A robot's harness rises through the middle of its base reducer and must stay dry and clear of the gears. Design the tube that guards it. Heights are from the reducer's base face.

The tube is fixed to the standing body. This has a recess, 152 mm wide and 20 deep, with six M6 threads on 138 mm in its floor, then a bore of 124 mm up to 46. The robot's base pushes a spigot 6 mm up into the recess.

Above that, discs with a 126 mm bore orbit by 2.2 mm, from 46 to 84. A gear with a 122 mm bore spins from 93 to 174. A shaft seal for 118 mm turns slowly round the tube, with its lip at 182.5. The tube may not rise past 195.

Oil stands outside it and must not get in at the foot. The harness needs 100 mm clear. Only seal drag loads the tube. 3,000 a year.

The seal sets the outside at 118 mm. That leaves 2 mm to the spinning gear and 63 − 2.2 − 59 = 1.8 mm to the orbiting discs. With no real load, a 4 mm wall will do, and the harness gets 110 mm.

Plain C45 can be hardened just where the lip runs, and that track is then ground. The piece is turned from thick seamless tube, so the bore need not be cut from solid.

At the foot, a flange of 150 × 7 mm takes six M6 screws from below. Its underside lies at 13, so 6 mm screw heads still clear the base's spigot by 1 mm. Above the flange a pilot of 123.94 mm centres the tube in its bore. A groove in the pilot leaves 2.5 mm for an O-ring of 3 mm cord, which keeps the oil out.

The top ends at 190. Both its edges are rounded by 1.5 mm, for the seal's lip and for the cables.

The part in build123d (millimetres):

```python
"""Cable tube. z = 0 is the underside of its flange, 13 mm above the reducer's base face; z points up the tube."""

from math import cos, radians, sin
from build123d import *

LEAD_IN = 1  # at seats and spigots
EDGE = 0.5
CARRIER_BORE = 124
TUBE_D, TUBE_BORE, TUBE_L, TUBE_EDGE = 118, 110, 177, 1.5
TUBE_FLANGE_D, TUBE_FLANGE_T, TUBE_PILOT_TO, TUBE_PLAY = 150, 7, 25, 0.06
TUBE_CORNER = 0.8
TUBE_GROOVE_D = 119
TUBE_GROOVE_Z = 17
TUBE_GROOVE_W = 4
TUBE_CIRCLE = 138
TUBE_SCREWS = 6
TUBE_HOLE_D = 6.6


def polar(r, angle):
    return r * cos(radians(angle)), r * sin(radians(angle))


def evenly(count, start=0):
    return [start + 360 * k / count for k in range(count)]


TUBE_SCREW_AT = [polar(TUBE_CIRCLE / 2, a) for a in evenly(TUBE_SCREWS, 30)]


def half_section(*corners):
    """Half a section through the axis. A corner is (r, z), (r, z, chamfer, size) or (r, z, fillet, radius)."""
    with BuildSketch() as section:
        Polygon(*[corner[:2] for corner in corners], align=None)
        for r, z, treat, size in (corner for corner in corners if len(corner) == 4):
            treat(section.vertices().sort_by_distance((r, z, 0))[0], size)
    return Plane.XZ * section.sketch


def ring_section(bore, outside, z0, z1, edge=0):
    broken = (chamfer, edge) if edge else ()
    return half_section((bore / 2, z0, *broken), (outside / 2, z0, *broken), (outside / 2, z1, *broken), (bore / 2, z1, *broken))


def at_height(z, places):
    return [(x, y, z) for x, y in places]


pilot = (CARRIER_BORE - TUBE_PLAY) / 2
with BuildPart() as tube:
    revolve(half_section(
        (TUBE_BORE / 2, 0, chamfer, LEAD_IN), (TUBE_FLANGE_D / 2, 0, chamfer, EDGE), (TUBE_FLANGE_D / 2, TUBE_FLANGE_T),
        (pilot, TUBE_FLANGE_T, fillet, TUBE_CORNER), (pilot, TUBE_PILOT_TO, chamfer, LEAD_IN), (TUBE_D / 2, TUBE_PILOT_TO, fillet, TUBE_CORNER),
        (TUBE_D / 2, TUBE_L, fillet, TUBE_EDGE), (TUBE_BORE / 2, TUBE_L, fillet, TUBE_EDGE)), Axis.Z)
    revolve(ring_section(TUBE_GROOVE_D, CARRIER_BORE, TUBE_GROOVE_Z - TUBE_GROOVE_W / 2, TUBE_GROOVE_Z + TUBE_GROOVE_W / 2),
            Axis.Z, mode=Mode.SUBTRACT)
    with Locations(*at_height(TUBE_FLANGE_T, TUBE_SCREW_AT)):
        Hole(TUBE_HOLE_D / 2)

result = tube.part
```
